Job: carry torque from a coupling, through a plastic bush, to a belt pulley on a pool cleaner. The shaft runs in chlorinated water at 64 rpm, both ways, with up to 2 N m.

Zero is the bush's inner end; outward is positive. The acetal bush ends at 36.35 mm. Its bore narrows from 10.45 to 10.2 mm over the first 12.5 mm, then to 9.7 mm at the outer end. The coupling's slot, 18.1 × 10.2 mm at its floor, opens at −1 and is 6 mm deep; the shaft must be free to slide along its length. The pulley is 12 mm long with a hexagon bore, 8.1 mm across flats inside and 8.35 outside. A 1.5 mm end plate and an M4 × 10 screw hold it. The belt pulls 140 N at 43.25 mm.

The bush alone must set the shaft lengthwise, with 0.5 to 0.7 mm of float. Quantity: 60,000 a year.

Sixty thousand shafts with a flat-sided head and a hexagon would mean much milling. Cold heading forms both from 10 mm stainless wire, and 316 suits the water.

The head is 16 × 10 × 6 mm, which leaves 1 mm to slide each way in the slot. It takes 11.6 mm of wire, little more than one diameter, so one blow can upset it.

From the head the shaft steps down: 10 mm, then 9.5 mm, then a hexagon of 8 mm across flats. Its corners measure 9.24 mm and pass through the bush's narrow end. Head and pulley stand 37 mm apart on a 36.35 mm bush, which gives 0.65 mm of float.

The hexagon is 12 mm long, so the end plate clamps on the shaft's end and does not pull the pulley inwards. The M4 thread is 10 mm deep. Counted as an 8 mm tube with a 4 mm hole, the hexagon sees 21 MPa in torsion and about as much in bending.

CAD program (FreeCAD, mm):

```python
"""Drive shaft. Its head lies in the coupling. Head and pulley straddle the bush, which carries the shaft and sets it lengthwise.
Heights run outward from the middle of the pool cleaner; the bush's inner end is at 157.5."""

import math
import FreeCAD as App
import Part
from FreeCAD import Vector

HEAD_L = 16
HEAD_R = 3
HEAD_X = (151, 157)
SHAFT_D = 10
SHAFT_NECK = 9.5
NECK_AT = 168
SHAFT_HEX = 8
DRIVE_ROW = (195.5, 206)
DRIVE_FLANGE_T = 1.5
TAP_DEEP = 10
TAP_DRILL_DEEP = 12.5
SHAFT_STEP, SHAFT_END = DRIVE_ROW[0] - DRIVE_FLANGE_T, DRIVE_ROW[1]  # the screw clamps the flange on the shaft's end, and doesn't draw the pulley towards the bush


def tan(degrees):
    return math.tan(math.radians(degrees))


def hexagon(across, z):
    radius = across / 2 / math.cos(math.radians(30))
    points = [Vector(radius * math.cos(math.radians(60 * i)), radius * math.sin(math.radians(60 * i)), z) for i in range(6)]
    return Part.Face(Part.makePolygon(points + points[:1]))


r, neck = SHAFT_D / 2, SHAFT_NECK / 2
shaft = Part.makeCylinder(r, NECK_AT - HEAD_X[1], Vector(0, 0, HEAD_X[1]))
taper = Part.makeCone(r, neck, 0.6, Vector(0, 0, NECK_AT))
journal = Part.makeCylinder(neck, SHAFT_STEP - NECK_AT - 0.6, Vector(0, 0, NECK_AT + 0.6))

head = Part.makeBox(HEAD_L, SHAFT_D, HEAD_X[1] - HEAD_X[0], Vector(-HEAD_L / 2, -SHAFT_D / 2, HEAD_X[0]))
head = head.makeFillet(HEAD_R, [e for e in head.Edges if e.BoundBox.ZLength > 1])

drive = hexagon(SHAFT_HEX, SHAFT_STEP).extrude(Vector(0, 0, SHAFT_END - SHAFT_STEP))
shaft = shaft.multiFuse([taper, journal, head, drive]).removeSplitter()

tip = 1.65 / tan(59)
shaft = shaft.cut(Part.makeCylinder(2, TAP_DEEP, Vector(0, 0, SHAFT_END - TAP_DEEP)))
drill = Part.makeCylinder(1.65, TAP_DRILL_DEEP, Vector(0, 0, SHAFT_END - TAP_DRILL_DEEP))
drill = drill.fuse(Part.makeCone(0, 1.65, tip, Vector(0, 0, SHAFT_END - TAP_DRILL_DEEP - tip)))
shaft = shaft.cut(drill).removeSplitter()

result = shaft
Part.show(result)
```
